A robot's lid is a plastic dome on a thin plate, with a lidar on top. This is the right-hand rib of the two that make it stiff. Datum: top of that plate, on the centre line at the middle axle; y to the tail.

- Hinge arm: its inner face is 52 mm from the centre line; two M5 screws at y -200, 17.5 and 47.5 mm up. It brings up to 20 N m from the lid's motor.
- Lidar seat: underside 112.5 mm up, M5 screws 22 mm from the centre line at y -27 and 17. Seat and lidar weigh about 1.1 kg.
- Plate: M4 studs 37 mm from the centre line at y -175, -70, 80 and 228.5. The last also holds the latch's striker.
- The dome's inside comes down to about 58 mm at y -232 and 16 mm at y 244.
- One per robot, 100 a year.

The rib has to link three places: hinge arm, lidar seat and latch. One folded 2.5 mm 5052 sheet does it, laser-cut flat and bent twice into a channel.

The upright web has its outer face 52 mm from the centre line, flat against the hinge arm. A 22 mm foot turns inward onto the plate's studs. The top flange, 64 mm long, turns inward under the lidar seat and reaches to 14 mm from the centre line, which covers the screws at 22.

The web runs from y -212 to 235. It is 58 mm high in front, where the arm's moment enters, rises to the seat and falls to 16 at the latch, so it stays under the dome. With 30 mm between the arm's screws, 20 N m makes 667 N on each. Their 6.4 mm holes take pressed-in nuts. Four round openings in the web, one of 60 mm and three of 44, save about 50 g.

The model, in OpenSCAD:

```openscad
// Right cheek.

$fn = 96;

sheet = 2.5;
bend_r = 3;
dome_z = 578;
dome_rear = 250;
lidar_y = -5;
turret_z = 692;
turret_screw_gap = 44;
plate_t = 1.5;
hinge_y = -249;
hinge_z = 540;
neck_in = 42;
neck_out = 56;
neck_h = 95;
stand_w = 104;
stand_foot = 22;
cheek_front = -212;
cheek_ends = [58, 16];
latch_y = 212;
claw_w = 14;
striker_w = 16;
lid_z = dome_z + plate_t;
striker_y = latch_y + claw_w / 2;
eps = 0.01;

top = turret_z - lid_z;
rear = striker_y + striker_w;

stand_spots = [for (y = [-175, -70, 80]) [stand_w / 2 - 15, y]];
striker_spots = [[stand_w / 2 - 15, striker_y + 9.5]];
turret_spots = [for (y = [-1, 1]) [turret_screw_gap / 2, lidar_y + y * turret_screw_gap / 2]];
neck_spots = [for (v = [-15, 15]) [(neck_in + neck_out) / 2, neck_h - 23 + v]];  // from the hinge axis

// Holes down through a sheet whose upper face is at z.
module holes(z, spots, d) {
    for (spot = spots)
        translate([spot[0], spot[1], z - sheet - eps])
            cylinder(d = d, h = sheet + 2 * eps);
}

// Holes through the upright web, placed by y and z.
module web_holes(spots, d) {
    for (spot = spots)
        translate([stand_w / 2 - sheet - eps, spot[0], spot[1]])
            rotate([0, 90, 0])
                cylinder(d = d, h = sheet + 2 * eps);
}

module rounded_box(inset, r) {
    offset(r = r)
        translate([-stand_w / 2 + inset + r, inset + r])
            square([stand_w - 2 * (inset + r), top - 2 * (inset + r)]);
}

// A strip of sheet with the brake's radius at each corner.
module bent_section() {
    intersection() {
        difference() {
            rounded_box(0, bend_r + sheet);
            rounded_box(sheet, bend_r);
        }
        union() {
            translate([stand_w / 2 - stand_foot, -eps])
                square([stand_foot + eps, top / 2 + 2 * eps]);
            translate([turret_screw_gap / 2 - 8, top / 2])
                square([stand_w, top / 2 + eps]);
        }
    }
}

module side_outline() {
    polygon([
        [cheek_front, -eps], [rear, -eps], [rear, cheek_ends[1]],
        [lidar_y + 32, top - 18], [lidar_y + 32, top + eps],
        [lidar_y - 32, top + eps], [lidar_y - 32, top - 18],
        [cheek_front, cheek_ends[0]]
    ]);
}

module cheek() {
    difference() {
        intersection() {
            rotate([90, 0, 0])
                linear_extrude(2 * dome_rear, center = true)
                    bent_section();
            rotate([90, 0, 90])
                linear_extrude(stand_w)
                    side_outline();
        }
        web_holes([for (s = neck_spots) [hinge_y + s[0], hinge_z - lid_z + s[1]]], 6.4);
        web_holes([[lidar_y, 50]], 60);
        web_holes([[-145, 38], [-80, 44], [70, 42]], 44);
        holes(sheet, concat(stand_spots, striker_spots), 4.5);
        holes(top, turret_spots, 5.5);
    }
}

mirror([1, 0, 0])
    cheek();
```
